The bone of a prosthetic hand's index finger, hidden inside a soft moulded finger. It swings with the middle finger as one unit.

- Datum: the finger axis; x toward the wrist, z toward the back of the hand.
- It turns on a 6 mm shaft in a bronze bush, 9 mm outside and 6 mm long.
- A spacer block joins it to the other finger. A 4 mm dowel comes through at (-11, -1.5), and two M3 screws at (-15.5, 2.5) and (-15.5, -5.5) must end in this piece.
- The fingertip has to lie near (-68, -30), where it meets the thumb, and carries a rubber cap.
- Room in the soft finger: 10 mm wide. Its middle line runs through (-39, -3), (-49, -9), (-59, -19) and (-67, -29), with 7, 6, 5 and 4.5 mm free to each side.
- Worst load: 230 N across the tip, when somebody forces the hand open by this finger alone.
- Light weight matters; 40 a year.

A curved bone that is loaded in one plane can be a flat plate on edge. I laser-cut it from 4.76 mm 7075-T6, which leaves room on both sides in the soft finger and needs no tool.

The outline follows the soft finger's middle line. It is 14 mm high at the knuckle, 9.6 mm where the finger begins to curve and 4.2 mm over the last stretch, which is parallel so that a cap slides on. The highest stress comes where that stretch begins, 10.7 mm from the load: 230 x 10.7 / (4.76 x 4.2² / 6) = 176 MPa, far below the alloy's yield.

The hub has a radius of 7.5 mm and leaves 3 mm round the bush. Bush and dowel seats are reamed; the dowel's hole is 4.02 mm, so the finger slides on during assembly. The two M3 holes are threaded right through the plate, which saves nuts on a side where the soft hand lies close.

The part in build123d (millimetres):

```python
"""Index finger, drawn flat with the finger axis at the origin: X is the brief's x, Y is its z, and Z runs through the thickness, away from the middle finger.
FINGER_PIVOT and INDEX_BONE are measured from the wrist; the outline takes the pivot off."""

import math
from build123d import *

FINGER_PIVOT = Vector(-80, 21)
BUSH_D = 9
HUB_R = 7.5
FINGER = 4.76
INDEX_BONE = [(-119, 18, 4.8), (-131, 10, 4), (-141.5, -1, 2.1), (-148, -9.5, 2.1)]  # x, z, half height
KNUCKLE = Vector(-15.5, -1.5)
KNUCKLE_R = 7
KNUCKLE_DOWEL = Vector(-11, -1.5)
DOWEL_D = 4
KNUCKLE_SCREW_PITCH = 8
LEAD_IN = 0.3
EASY = 0.02
KNUCKLE_SCREWS = [KNUCKLE + Vector(0, side * KNUCKLE_SCREW_PITCH / 2) for side in (1, -1)]


def outline(circles, inside=6):
    """The face inside a line that runs anticlockwise round circles (x, y, r); where it turns inward it gets the inside radius."""
    spots, radii = [Vector(*tuple(c)[:2]) for c in circles], [tuple(c)[2] for c in circles]
    outward = []
    for k in range(len(circles)):
        span = spots[k] - spots[k - 1]
        outward.append(span.normalized().rotate(Axis.Z, -math.degrees(math.acos((radii[k - 1] - radii[k]) / span.length))))
    arcs = []
    for spot, r, a, b in zip(spots, radii, outward, outward[1:] + outward[:1]):
        turn = math.degrees(math.atan2(a.cross(b).Z, a.dot(b)))
        if -120 < turn < 0 and len(circles) > 2:
            spot, r = spot + (a + b) * ((r + inside) / (1 + a.dot(b))), -inside
        else:
            turn %= 360
        arcs.append([spot + way * r for way in (a, a.rotate(Axis.Z, turn / 2), b)])
    return Face(Wire([e for k, arc in enumerate(arcs) for e in (Edge.make_line(arcs[k - 1][2], arc[0]), Edge.make_three_point_arc(*arc))]))


def disc(spot, r):
    return (spot.X, spot.Y, r)


def bone(rows, pivot):
    """The circles of a digit, out along its upper side and home along its lower side."""
    circles = [(x - pivot.X, z - pivot.Y, r) for x, z, r in rows]
    return circles + circles[-2::-1]


def finger_outline(rows, *tail):
    knuckle = disc(KNUCKLE, KNUCKLE_R)
    return outline([*tail, (0, 0, HUB_R), knuckle, *bone(rows, FINGER_PIVOT), knuckle, *[(0, 0, HUB_R)] * len(tail)])


KNUCKLE_THREADS = [(s, 3) for s in KNUCKLE_SCREWS]
BUSH_SEAT, DOWEL_SEAT = (Vector(), BUSH_D), (KNUCKLE_DOWEL, DOWEL_D + EASY)
face = finger_outline(INDEX_BONE)
thick = FINGER
holes = KNUCKLE_THREADS
seats = [BUSH_SEAT, DOWEL_SEAT]

with BuildPart() as part:
    extrude(face, thick, dir=(0, 0, 1))
    for spot, d in holes:
        with Locations(spot):
            Hole(d / 2)
    for spot, d in seats:
        with Locations(Plane(spot + Vector(0, 0, thick)), Plane(spot, z_dir=(0, 0, -1))):
            CounterSinkHole(d / 2, d / 2 + LEAD_IN, counter_sink_angle=90)

result = part.part
```
